- A raised nose for the flat face of a small tin robot; purely for looks.
- The face is 0.25 mm tinplate and can be reached from behind during fitting.
- Two slots on the face's centre line hold the nose. The lower one is 1.8 mm wide, the upper one 1.0 mm wide and 10.5 mm higher, centre to centre. Both are 0.5 mm high.
- Neighbours on the face: two eye rings with 7 mm between them, whose lower edges are 5.9 mm above the lower slot; and a mouth opening whose top edge is 2.8 mm below that slot.
- It is touched now and then, and must not catch a cloth.
- Yearly need: 20,000.

The nose is a folded wedge of 0.25 mm tinplate. A blank with bends needs no drawing, and a solid nose would only add weight.

The ridge is 10 mm long, to span the slots. It stands 1.9 mm off the face at the bottom and slopes by 6° to about 0.9 mm at the top, so it reads as a nose from the side. It also narrows upward, from 1.7 to 0.9 mm, which suits the two slot widths.

A wing on each side is bent down 60° and ends on the face, so no long edge stands up to catch a cloth. At its widest the base is 4.2 mm, well inside the 7 mm between the eye rings.

The ends are covered too. End walls no wider than their tabs would leave the wings' cut ends open, with gaps at the face of about 1.1 mm on each side at the bottom and 0.5 mm at the top, and a cloth wiped up or down could catch there. So each end wall widens along the wings' slope to their outer faces, to 4.2 mm at the bottom end and 2.2 mm at the top end, and stops on the face, with only the tab going on through the slot. The slits between walls and wings are under 0.3 mm. Above each wall's shoulders the bends need a small open corner, about 0.5 mm wide and 0.4 mm high; a cloth that lies across it from bend to shoulder meets only about 0.1 mm of the wing's edge, less than the tin's thickness.

Each end has one tab, 0.1 mm narrower than the ridge there. The tabs pass through the face and fold away from each other behind it. The lower one is 1 mm long and stops short of the mouth opening.

The part in build123d (millimetres):

```python
"""Nose. The front of the face is z = 0, and y points up it from the ridge's lower end, 0.275 mm above the middle of the lower slot."""

from math import atan2, degrees, radians
from build123d import *

TIN = 0.25
FOLD = 0.15  # inside radius of lips and tabs
SNUG = 0.01  # play under a folded tab
TAB_W, TAB_L = 2.5, 1.5
NOSE_L = 10
NOSE_H = 1.9
NOSE_SLOPE = 6
NOSE_WING = 60
NOSE_TIP_W, NOSE_ROOT_W = 1.7, 0.9
NOSE_TIP_FOOT, NOSE_ROOT_FOOT = 4.2, 2.2  # width of the end walls on the face, out to the wings' outer faces


def outline(plane, corners):
    """A sketch of a polygon whose corners are (x, y) or (x, y, radius)."""
    with BuildSketch(plane) as sketch:
        Polygon(*[c[:2] for c in corners], align=None)
        for x, y, r in (c for c in corners if len(c) == 3):
            fillet(sketch.vertices().sort_by_distance((x, y, 0))[0], r)
    return sketch.sketch


def both_sides(half):
    """The corners of one half, followed by their mirror images across the y axis."""
    return half + [(-c[0], *c[1:]) for c in reversed(half) if c[0]]


def on(plane, x=0.0, y=0.0, turn=0.0):
    """The same plane with another origin, turned about its normal."""
    return Plane(plane.location * Location((x, y, 0), (0, 0, turn)))


def flat(plane, corners, t=TIN):
    extrude(outline(plane, corners), t, dir=plane.z_dir)


def strip(edge, width, length, t=TIN, r=0.0):
    """A flat that starts at an edge and runs along its y, with rounded corners at the tip."""
    flat(edge, both_sides([(width / 2, 0), (width / 2, length, r) if r else (width / 2, length)]), t)
    return on(edge, y=length)


def bend(edge, width, angle, t=TIN, r=FOLD):
    """Bends the sheet at an edge, toward its normal if the angle is positive, and gives the edge at which the next flat starts."""
    centre = Vector(0, 0, t + r if angle > 0 else -r)
    section = outline(Plane(edge.origin, edge.x_dir, -edge.y_dir), both_sides([(width / 2, 0), (width / 2, t)]))
    revolve(section, Axis(edge.from_local_coords(centre), edge.x_dir * (1 if angle > 0 else -1)), abs(angle))
    return Plane(edge.location * Location(centre, (angle, 0, 0)) * Location(-centre))


def tab(edge, through, angle, folded, width=TAB_W, length=TAB_L, t=TIN, r=FOLD):
    """A tab that is folded over a face `through` beyond the edge; until it is fitted it is straight."""
    stub, tip = max(through + SNUG - r, 0), min(width, length) * 0.4
    if not folded:
        return strip(edge, width, stub + radians(abs(angle)) * (r + t / 2) + length, t, tip)
    if stub:
        edge = strip(edge, width, stub, t)
    return strip(bend(edge, width, angle, t, r), width, length, t, tip)


NOSE_RIDGE = Plane(Location((0, 0, NOSE_H - TIN), (-NOSE_SLOPE, 0, 0)))
folded = True

splay = degrees(atan2((NOSE_TIP_W - NOSE_ROOT_W) / 2, NOSE_L))
with BuildPart() as part:
    flat(NOSE_RIDGE, both_sides([(NOSE_TIP_W / 2, 0), (NOSE_ROOT_W / 2, NOSE_L)]))
    for side in (1, -1):
        wing = bend(on(NOSE_RIDGE, side * (NOSE_TIP_W + NOSE_ROOT_W) / 4, NOSE_L / 2, side * (splay - 90)), NOSE_L - 0.2, -NOSE_WING)
        ends = (0.1 - NOSE_L / 2, NOSE_L / 2 - 0.1)
        flat(wing, [(ends[0], 0), (ends[1], 0), *[(x, -on(wing, x).origin.Z / wing.y_dir.Z) for x in reversed(ends)]])
    for edge, width, angle, foot in ((on(NOSE_RIDGE, turn=180), NOSE_TIP_W, 90 + NOSE_SLOPE, NOSE_TIP_FOOT), (on(NOSE_RIDGE, y=NOSE_L), NOSE_ROOT_W, 90 - NOSE_SLOPE, NOSE_ROOT_FOOT)):
        leg = bend(edge, width - 0.1, -angle)
        # The end wall covers the wings' cut ends and stops on the face; only its tab goes through
        height = leg.origin.Z
        slant = height - TIN * wing.z_dir.Z
        shoulder = foot / 2 - slant * abs(wing.y_dir.X / wing.y_dir.Z)
        flat(leg, both_sides([(shoulder, 0), (foot / 2, slant), (foot / 2, height)]))
        tab(on(leg, y=height), TIN, 90, folded, width - 0.1, 1)

result = part.part
```
